Keep fingers out of a toothed belt that runs between two upright pulleys, low down in a balance trainer. Datum: the machine's middle on the bed; x runs outward along the belt, y away from the run that carries the clamp.

- The belt loop reaches y = ±24.5 and lies 7.5 to 37.5 mm up. The inner pulley, at x = 33, has 50 mm flanges.
- The pulley's block ends at x = 44, and the drive head starts at x = 411.
- The clamp's body passes at y = -22 and beyond. Its jaw reaches in to y = -14.5, up to a height of 43.5 mm.
- The slider above passes 48 mm up.
- A rail's face stands at y = 45.
- The bed ends at x = 240 and has M4 threads at x = 78 and 198, y = 38.

It carries no load but a hand. Indoors, 20 a year.

The roof has to fit between the clamp's jaw at 43.5 mm and the slider at 48 mm. Sheet of 2 mm, from 44.5 to 46.5 mm, leaves 1 mm below and 1.5 mm above. So this is a laser-cut DC01 part with two bends, and both set the fit: one degree at either moves the roof's edge by 0.8 mm, so check the edge's height over the foot after bending.

The section is a Z. A foot lies on the bed and stops 1 mm from the rail. The web rises at y = 27, 2 mm clear of the pulley's flanges. The roof then reaches over the return run to y = -19, where the other run's teeth begin. That run's back stays open for the clamp, whose body passes 3 mm from the roof.

It is 362 mm long, from x = 45 to 407, so it also roofs the wedge in front of the inner pulley, and ends 4 mm short of the drive head. The bed ends at 240 mm, so the outer 167 mm hangs free; the web, standing on edge, keeps that part stiff. Two 4.5 mm holes take the screws.

The part in OpenSCAD (millimetres):

```openscad
// Belt guard. Its origin lies on the bed, 226 mm from the machine's middle, and +x points to the middle, against the brief's x.

$fn = 96;

eps = 0.01;
CLEAR_4 = 4.5;  // M4 clearance hole, ISO 273
GUARD_L = 362;
GUARD_H = 46.5;
GUARD_LIP_Y = -19;
GUARD_WEB_Y = 27;
GUARD_FOOT_Y = 44;
GUARD_SCREWS = [[28, 38], [148, 38]];
SHEET_T = 2;
SHEET_R = 2;

t = SHEET_T;
inner = SHEET_R;
outer = SHEET_R + SHEET_T;

// Centres of the two bends, (y, z)
foot_bend = [GUARD_WEB_Y + outer, outer];
lip_bend = [GUARD_WEB_Y + t - outer, GUARD_H - outer];

// Points of an arc from angle a to angle b.
function arc(centre, r, a, b, n = $fn / 4) =
    [for (i = [0:n]) let (w = a + (b - a) * i / n) centre + r * [cos(w), sin(w)]];

module section() {
    polygon(concat(
        [[GUARD_FOOT_Y, 0], [GUARD_FOOT_Y, t]],
        arc(foot_bend, inner, 270, 180),
        arc(lip_bend, outer, 0, 90),
        [[GUARD_LIP_Y, GUARD_H], [GUARD_LIP_Y, GUARD_H - t]],
        arc(lip_bend, inner, 90, 0),
        arc(foot_bend, outer, 180, 270)
    ));
}

// Holes that enter at height z and run down.
module holes(z, spots, d, depth) {
    for (p = spots)
        translate([p[0], p[1], z - depth - eps])
            cylinder(d = d, h = depth + 2 * eps);
}

difference() {
    rotate([90, 0, 90])
        linear_extrude(height = GUARD_L, center = true)
            section();
    holes(t, GUARD_SCREWS, CLEAR_4, t);
}
```
